Design a finger for a two-jaw electric gripper that handles cartons and tins. The same finger must work two ways: closing on a carton from outside and, turned round on its jaw, spreading inside a tin's sunk lid, 34 mm wide and 24 mm deep.

Datum is the middle of the jaw's top face, which measures 14 mm along the stroke and 26 mm across. It has two M4 threads, 9 mm deep, 8 mm to either side of the middle across the stroke. The jaw's middle travels from 11.5 to 30.5 mm from the gripper's centre, and the opposite jaw mirrors it. A rubber pad 1 mm thick will be bonded to the gripping face.

Grip force is up to 140 N and may act at the very tip. An arm carries four fingers, so we need 4,000 a year.

An L shape lets one finger do both jobs: a foot on the jaw, and an upright plate whose gripping face looks back over the screws. Turned round, that face points outward for the tin.

The plate's back lies 11 mm from the screw line. With the jaws shut at 11.5 mm, two turned fingers still clear each other by 1 mm. Inside the lid, 45 mm of height leaves the foot well above the rim.

The plate is 30 mm wide and 5 mm thick. With 140 N at the tip, 40 mm above the foot, it sees 140 × 40 / (30 × 5² / 6) = 45 MPa and bends by about 0.14 mm. 6061-T6 carries that easily.

It is milled, with a 1 mm radius in the inner corner and 4 mm at the tip's corners, then painted. The foot's underside, the seats of the screw heads and the pad's place are masked and stay bare: with only 5 mm clamped, paint that creeps would slacken the screws, and the pad would hold no better than the paint under it. The foot is 5 mm thick, so an M4x12 screw gets 7 mm of thread.

The part in build123d (millimetres):

```python
"""Finger."""

from build123d import *

CLEAR = {3: 3.4, 4: 4.5, 5: 5.5, 6: 6.6, 10: 11}
FINGER_WIDTH, FINGER_THICK, FINGER_LENGTH, FINGER_OFFSET, FINGER_SCREWS = 30, 5, 45, 6, ((0, 8), (0, -8))


def level(z):
    return Plane.XY.offset(z)


def rods(plane, places, d, length, mode=Mode.ADD):
    with BuildSketch(plane) as circles:
        with Locations(*places):
            Circle(d / 2)
    extrude(circles.sketch, length, mode=mode)


def holes(plane, places, d, depth):
    rods(plane, places, d, -depth, Mode.SUBTRACT)


def block(x0, x1, y0, y1, z0, z1, mode=Mode.ADD):
    with Locations((x0, y0, z0)):
        Box(x1 - x0, y1 - y0, z1 - z0, align=Align.MIN, mode=mode)


back = FINGER_OFFSET + FINGER_THICK
with BuildPart() as piece:
    with BuildSketch(Plane.YZ.offset(-FINGER_OFFSET)) as outline:
        Rectangle(FINGER_WIDTH, FINGER_LENGTH, align=(Align.CENTER, Align.MIN))
        fillet(outline.vertices().group_by(Axis.Y)[-1], 4)
    extrude(amount=FINGER_OFFSET + back)
    block(-FINGER_OFFSET, FINGER_OFFSET, -FINGER_WIDTH, FINGER_WIDTH, FINGER_THICK, FINGER_LENGTH, Mode.SUBTRACT)
    fillet(piece.edges().filter_by(Axis.Y).sort_by_distance((FINGER_OFFSET, 0, FINGER_THICK))[0], 1)
    holes(level(FINGER_THICK), FINGER_SCREWS, CLEAR[4], FINGER_THICK)

result = piece.part
```
